- Carries one finger of a three-jaw gripper. 1,800 a year.
- Datum: gripper axis and slot floor, jaw open. It then slides 8 mm inward, as do two others at 120°.
- Slot: aluminium, 24 x 9, milled to ±0.03 and then coated; roof opening 14 wide; ends at radius 45. Free at -30 °C.
- Cover: underside 13 up, out to radius 15.
- Driver: 45° T-head sloping down and outward, outer face through radius 15.4 at 12.5 up. Wings 9.7 wide, 3 thick; stem 5.4; 3.4 free behind the wings, then a wider hub. It moves down 8, and is fitted from above with the jaw pulled out 4.6.
- Finger: seat 18.3 up; key 5.96 x 1.8 across, at radius 37.8; 10-32 screws 7.5 either side, entering 7.
- Later switch target: M5, set from the outer end.
- Grip: 630 N, at worst 1,793 N, 42.5 up.

The grip sits far above the slot and tips the jaw, so the flange is long, 38 mm, and nearly fills the slot at 23.92 by 8.92 mm. The 0.08 mm of play covers coat, milling tolerance and cold.

Sliding under load on flange and ramp asks for a hard skin, so the jaw is milled from 16MnCr5, case-hardened, and ground on guides, key groove and ramps.

The inner end is mitred at 45°, because square corners would collide when three jaws close. The nose is only 12.5 mm high and passes under the cover. The taller part starts 13 mm from the inner end, and clears the cover's edge by 2 mm when closed.

An inclined T-groove, 10 mm wide, takes the driver. Its lips are 2.7 mm thick, and a shallow notch in the top lets the head drop in from above.

The finger's key fits a 6 mm groove between two 10-32 threads. A slotted M5 thread in the outer end awaits the switch target.

The model, in CadQuery:

```python
"""Jaw. x runs outward from its inner end, which stands at radius 12 when open; z runs up from its underside, on the slot floor."""

import math
import cadquery as cq

m5_d, m5_drill = 5, 4.2
unf10_d, unf10_drill = 4.83, 4.05  # No. 10-32 UNF
drill_point = 140
edge_break = 0.3
thread_mouth = 0.2
slot_w = 24
slot_h = 9
jaw_l = 38
jaw_play = 0.08  # in a slot milled to +-0.03 and then hard coated, so that the jaw stays free down to -30 C
flange_w, flange_h, flange_corner = slot_w - jaw_play, slot_h - jaw_play, 2
neck_w, neck_fillet, jaw_h = 12, 0.5, 18.3
pad_x = 13
nose_h = 12.5  # passes under the cover
nose_lead, nose_lead_r, nose_lead_from = 0.6, 2, 1.6  # leads the flange into its slot, and runs out short of the neck
key_x, key_w, key_depth = 25.8, 6, 2.3
finger_pitch = 15
finger_screws = (key_x - finger_pitch / 2, key_x + finger_pitch / 2)
finger_tap, finger_drill = 8.5, 10.5
target_z, target_slot, target_mouth = 3.2, 2.5, 0.4
target_tap, target_drill, target_slot_l = 15, 17.5, 14
ramp_angle = 45
ramp_x = 3.4  # where the floor leaves the top of the nose
wedge_play = 0.06  # between the ground ramps; with the guide's play a jaw has 0.14 of backlash
wing_t = 3
stem_w = 5.4
root_r = 0.5
groove_w, groove_h, throat_w, lip_t = 10, wing_t + wedge_play, stem_w + 2 * root_r, 2.7
relief_w = 13.4  # clears the driver's hub
mouth_x, mouth_depth, mouth_corner = 4, 1.4, 1.1  # the notch between the horns: it lets the driver's T-head in and blunts the lips
UP = (True, True, False)


def ramp_plane(x, z):
    """The ramp through (x, z): its x runs down and outward, its z inward and down."""
    s, c = math.sin(math.radians(ramp_angle)), math.cos(math.radians(ramp_angle))
    return cq.Plane(origin=(x, 0, z), xDir=(s, 0, -c), normal=(-c, 0, -s))


jaw_ramp = ramp_plane(ramp_x, nose_h)


def point_length(d):
    return d / 2 / math.tan(math.radians(drill_point / 2))


def turned(*profile):
    """The solid of an (r, z) profile."""
    return cq.Workplane("XZ").polyline(profile).close().revolve(360, (0, 0), (0, 1))


def stepped(d, depth, drill, drill_depth, mouth=thread_mouth):
    """A chamfered blind hole below z = 0, tapped or reamed to d."""
    return turned((0, 0), (d / 2 + mouth, 0), (d / 2, -mouth), (d / 2, -depth), (drill / 2, -depth),
                  (drill / 2, -drill_depth), (0, -drill_depth - point_length(drill)))


def jaw_plan():
    """The flange seen from above, mitred so that the closed jaws clear each other."""
    mitre = (flange_w - neck_w) / 2
    half = [(0, neck_w / 2), (mitre, flange_w / 2), (jaw_l, flange_w / 2)]
    return [(x, -y) for x, y in half] + half[::-1]


def nose_leads(height, taper=0):
    """Beside each mitre, the cutter of its lead-in, from z = 0 upward."""
    aside = nose_lead_r - nose_lead
    x = (neck_w - aside) / math.sqrt(2)
    y = neck_w / 2 + (neck_w + aside) / math.sqrt(2)
    length = 2 * (neck_w - nose_lead_from) + 2 * nose_lead_r
    return (
        cq.Workplane()
        .moveTo(x, y).slot2D(length, 2 * nose_lead_r, 45)
        .moveTo(x, -y).slot2D(length, 2 * nose_lead_r, -45)
        .extrude(height, taper=taper)
    )


finger_thread = stepped(unf10_d, finger_tap, unf10_drill, finger_drill)
target_thread = stepped(m5_d, target_tap, m5_drill, target_drill, target_mouth)
leads = nose_leads(2 * nose_lead, taper=45)

jaw = (
    cq.Workplane()
    .box(jaw_l, flange_w, flange_h, centered=(False, True, False))
    .edges("|X").fillet(flange_corner)
    .union(cq.Workplane().box(jaw_l, neck_w, jaw_h, centered=(False, True, False)))
    .edges(cq.selectors.BoxSelector((0, -neck_w / 2 - 0.1, flange_h - 0.1), (jaw_l, neck_w / 2 + 0.1, flange_h + 0.1)))
    .edges("|X").fillet(neck_fillet)
    .faces(">X").edges().chamfer(edge_break)
    .intersect(cq.Workplane().polyline(jaw_plan()).close().extrude(jaw_h))
)

# Lead-ins under and over the mitres
jaw = (
    jaw.cut(leads)
    .cut(leads.rotate((0, 0, 0), (1, 0, 0), 180).translate((0, 0, flange_h)))
    .cut(nose_leads(neck_fillet).translate((0, 0, flange_h)))
)

# Low nose, key groove and the finger's threads
jaw = (
    jaw.cut(cq.Workplane(origin=(0, 0, nose_h)).box(2 * pad_x, flange_w, jaw_h, centered=UP))
    .cut(cq.Workplane(origin=(key_x, 0, jaw_h - key_depth)).box(key_w, flange_w, key_depth, centered=UP))
    .edges("|Y").edges(">Z").edges("not >X").chamfer(edge_break)
)
for x in finger_screws:
    jaw = jaw.cut(finger_thread.translate((x, 0, jaw_h)))

# Inclined T-groove for the driver's T-head
groove = (
    cq.Workplane(jaw_ramp)
    .box(2 * jaw_l, groove_w, groove_h, centered=UP)
    .edges(cq.selectors.ParallelDirSelector(jaw_ramp.xDir)).fillet(root_r)
)
throat = cq.Workplane(jaw_ramp).box(2 * jaw_l, throat_w, groove_h + lip_t, centered=UP)
mouth = (
    cq.Workplane(origin=(0, 0, nose_h - mouth_depth))
    .box(2 * mouth_x, groove_w, mouth_depth, centered=UP)
    .edges("|Z").fillet(mouth_corner)
)
relief = (
    cq.Workplane(jaw_ramp)
    .workplane(offset=groove_h + lip_t)
    .box(2 * jaw_l, relief_w, jaw_h, centered=UP)
)
jaw = jaw.cut(groove).cut(throat).cut(mouth).cut(relief)

# Slotted thread for a switch target
jaw = (
    jaw.cut(target_thread.rotate((0, 0, 0), (0, 1, 0), 90).translate((jaw_l, 0, target_z)))
    .cut(cq.Workplane(origin=(jaw_l, 0, 0)).slot2D(2 * target_slot_l, target_slot).extrude(target_z))
)

result = jaw
```
